When a slow driverless cart touches a shin, this is what the shin feels. It covers the bar of the front bumper.

1. The bar is round, 20 mm across. Two end caps, 45 mm across, screw to its ends and leave 502 mm between them.
2. Two round mounts, 20 mm across, leave the bar toward the rear, 158 mm either side of its middle.
3. The bumper moves back 30 mm into a window 560 mm wide and 52 mm high, centred on the bar, and must not rub there.
4. It meets legs at 0.15 m/s, with up to 64 N behind it.
5. It wears, so a fitter must be able to replace it once the bumper is out.

Yearly need: 40.

Contact has to be soft all round the bar, so I use a plain foam tube: 45 mm outside, 20 mm bore, which leaves 12.5 mm of foam over the metal. The outside matches the end caps, so no step catches on clothing, and it clears the 52 mm window by 3.5 mm above and below.

The tube is sawn to 502 mm and sits between the caps, which keep it from sliding. With the bar off its mounts and one cap unscrewed, a worn sleeve pulls off endways.

Two holes are cut through the rear wall only, 158 mm from the middle, so the front stays whole. They are 19.5 mm for mounts of 20 mm. The foam grips them lightly, and that also stops the sleeve from turning on its round bar. It needs no glue.

The model, in build123d:

```python
"""Bumper sleeve, about the bar's middle: x runs along the bar to the cart's right, y up, z to the rear."""

from build123d import *

BUMPER_D = 45
BUMPER_L = 550
BUMPER_ROD_Y = 158
CORE_D = 20
CAP_L = 24
MOUNT_D = 20
SLEEVE_L = BUMPER_L - 2 * CAP_L
LOW = (Align.CENTER, Align.CENTER, Align.MIN)
SIDES = (1, -1)  # right, left
SLEEVE_HOLE = MOUNT_D - 0.5

with BuildPart() as sleeve:
    with BuildSketch(Plane.YZ):
        Circle(BUMPER_D / 2)
        Circle(CORE_D / 2, mode=Mode.SUBTRACT)
    extrude(amount=SLEEVE_L / 2, both=True)
    with Locations(*[(s * BUMPER_ROD_Y, 0, 0) for s in SIDES]):
        Cylinder(SLEEVE_HOLE / 2, BUMPER_D, align=LOW, mode=Mode.SUBTRACT)

result = sleeve.part
```
